What it does: the low side member of a robot's electrics bay, one on each side.

- Datum: its middle, y along the robot. It fits between two cross tubes, 30 mm square, whose faces stand at y = ±135.
- An equipment floor lies on top, held by M5 screws at y = ±20 on the centre line.
- A thin side panel lies on the outer face, held by M5 screws at y = ±110, at mid-height.
- On the left side only, a can cradle is bolted to the outer face with M6 at y = ±65, at mid-height. It pushes inward with 400 N in a jolt.
- Screws are driven from outside; nobody can reach behind them.
- The surrounding frame is welded, and pulls a little as it cools.
- 40 a year, wet surroundings.

Square tube of 30 x 30 x 3 in S235 matches the cross tubes and is sawn square to 270 mm, the gap between them. The cradle's 400 N, shared by two bolts 70 mm from the ends, bends it with 14 Nm: about 6 MPa.

A 3 mm wall is too thin for a good thread and its back is out of reach, so every screw gets a rivet nut. That sets the holes: 7 mm for M5, two on top and two in the side, and 9 mm for the two M6. Each goes through one wall only. They are drilled after welding, through a jig that spans the frame's face, so weld pull does not shift them.

I drill the M6 holes on both sides of the robot, although only the left uses them. The sawn tube is the same either way; this keeps one drawing and one hole pattern for left and right.

A 5 mm hole in the middle of the underside is vent and drain, and is the only one drilled before welding. Without it the welded ends would shut the tube, and hot air could blow through the last of the weld. Later, water that creeps behind the panel enters by the two open M6 holes on the right, and would stand up to 7.5 mm deep; it runs out below. The tube goes into the welding jig with this hole down.

CAD program (FreeCAD, mm):

```python
"""Sill."""

import FreeCAD as App
import Part
from FreeCAD import Vector

TUBE, TUBE_WALL, TUBE_R = 30, 3, 4
DRAIN_D = 5
BAY_Y = 150
FLOOR_SCREW_Y = 20
WALL_SILL_Y, CRADLE_BOLT_Y = (-110, 110), (-65, 65)
RIVET_NUT, RIVET_GRIP = {5: (7, 11), 6: (9, 13)}, 4.5  # by thread: hole and length; where the thread begins
X, Z = Vector(1, 0, 0), Vector(0, 0, 1)
SIDES = (-1, 1)


def rounded_bar(size, r, span):
    """A square bar along y with its long edges rounded."""
    length = span[1] - span[0]
    bar = Part.makeBox(size, length, size, Vector(-size / 2, span[0], -size / 2))
    return bar.makeFillet(r, [e for e in bar.Edges if e.BoundBox.YLength > length / 2])


def box_tube(size, span):
    outer = rounded_bar(size, TUBE_R, span)
    inner = rounded_bar(size - 2 * TUBE_WALL, TUBE_R - TUBE_WALL, span)
    return outer.cut(inner)


NUT_SEATS = [  # thread, the normal of the face that they are set from, places along y
    (5, Z, [s * FLOOR_SCREW_Y for s in SIDES]),
    (5, X, WALL_SILL_Y),
    (6, X, CRADLE_BOLT_Y),
]


def nut_holes():
    return [
        Part.makeCylinder(RIVET_NUT[d][0] / 2, RIVET_GRIP, normal * (TUBE / 2 - RIVET_GRIP) + Vector(0, y, 0), normal)
        for d, normal, spots in NUT_SEATS
        for y in spots
    ]


sill = box_tube(TUBE, (TUBE / 2 - BAY_Y, BAY_Y - TUBE / 2))
for hole in nut_holes():
    sill = sill.cut(hole)
# in the underside, drilled before welding: it vents the weld, then drains the tube
sill = sill.cut(Part.makeCylinder(DRAIN_D / 2, TUBE / 2, Vector(0, 0, -TUBE / 2)))

result = sill
Part.show(result)
```
